- Sits outside the wall of a fader's case and holds one end of the shutter mechanism inside. The mechanism weighs about 0.5 kg and hangs between two such blocks.
- Datum: centre of the block's place on the wall's outer face.
- The wall is 6.35 mm thick, with M2.5 threads 20 mm to either side and 14.25 mm up and down.
- Two hexagon pillars, 5.5 mm across flats and tapped M3, come out through the wall on the centreline, 14.25 mm up and down. With a shim on each, 6 mm across and 0.5 mm thick, they end 5.5 mm outside the wall's face.
- The wall has a 32 x 15 mm inspection opening in the centre, which must be closed to light.
- Room: 44.5 mm high, 25 mm outward with screw heads.
- Dark room, film dust. 50 a year.

The pillars end 5.5 mm outside the wall, so the block must be thick enough to swallow them and still clamp. It is 12.7 mm aluminium, 49 x 43 mm. Two 6.5 mm recesses, 5.5 mm deep, take the pillars, whose corners measure 6.35 mm. That leaves 7.2 mm under the heads of the M3 screws, which pull each pillar against the recess floor through its shim.

Four M2.5 screws at the corners hold the block to the wall, so it can come off for a look inside. A pocket the size of the opening, 8 mm deep, saves 10 g; the 4.7 mm left behind it keeps the light out.

Pocket, recesses and all holes are milled from the inner face in one set-up, so the pillar seats agree with the corner holes. The outer face is milled second.

The model, in build123d:

```python
"""Side block."""

from build123d import *

CLEAR = {1.6: 1.8, 2: 2.4, 2.5: 2.9, 3: 3.4, 4: 4.5, 5: 5.5}
LEAD_IN = 0.3
WIDTH = 140
SIDE_Y = WIDTH / 2
SIDES = (-1, 1)  # left and right of the block's centre
BLOCK = (49, 43, 2)
BLOCK_T = 12.7
BLOCK_ROWS = (-14.25, 14.25)
BLOCK_CORNERS = [(a * 20, v) for a in SIDES for v in BLOCK_ROWS]
BLOCK_MIDDLE = [(0, v) for v in BLOCK_ROWS]
HATCH, HATCH_POCKET_H = (32, 15, 4), 8  # inspection opening in the wall, pocket in the block
PILLAR_L = 20
PILLAR_SEAT_D = 6.5
SHIM_T = 0.5
BODY_Y0 = -27
YOKE_L, CARRIER_T = 22, 6
YOKE_Y0 = BODY_Y0 - YOKE_L
CARRIER_Y0 = YOKE_Y0 - CARRIER_T
PILLAR_SEAT_H = -CARRIER_Y0 + PILLAR_L + SHIM_T - SIDE_Y
UP = (0, 0, 0)
DOWN = (180, 0, 0)
UNDER = (Align.CENTER, Align.CENTER, Align.MAX)


def level(points, z, way=UP, about=(0, 0)):
    """Places for a hole pattern on a face at height z."""
    return [Location((about[0] + x, about[1] + y, z), way) for x, y in points]


def drill(places, d, depth=None, lead_in=0):
    with Locations(*places):
        if depth:
            Cylinder(d / 2, depth, align=UNDER, mode=Mode.SUBTRACT)
        else:
            Hole(d / 2)
        if lead_in:
            Cone(d / 2, d / 2 + lead_in, lead_in, align=UNDER, mode=Mode.SUBTRACT)


with BuildPart() as block:
    with BuildSketch():
        RectangleRounded(*BLOCK)
    extrude(amount=BLOCK_T)
    with BuildSketch():
        RectangleRounded(*HATCH)
    extrude(amount=HATCH_POCKET_H, mode=Mode.SUBTRACT)
    drill(level(BLOCK_CORNERS, BLOCK_T), CLEAR[2.5])
    drill(level(BLOCK_MIDDLE, BLOCK_T), CLEAR[3])
    drill(level(BLOCK_MIDDLE, 0, DOWN), PILLAR_SEAT_D, PILLAR_SEAT_H, LEAD_IN)

result = block.part
```
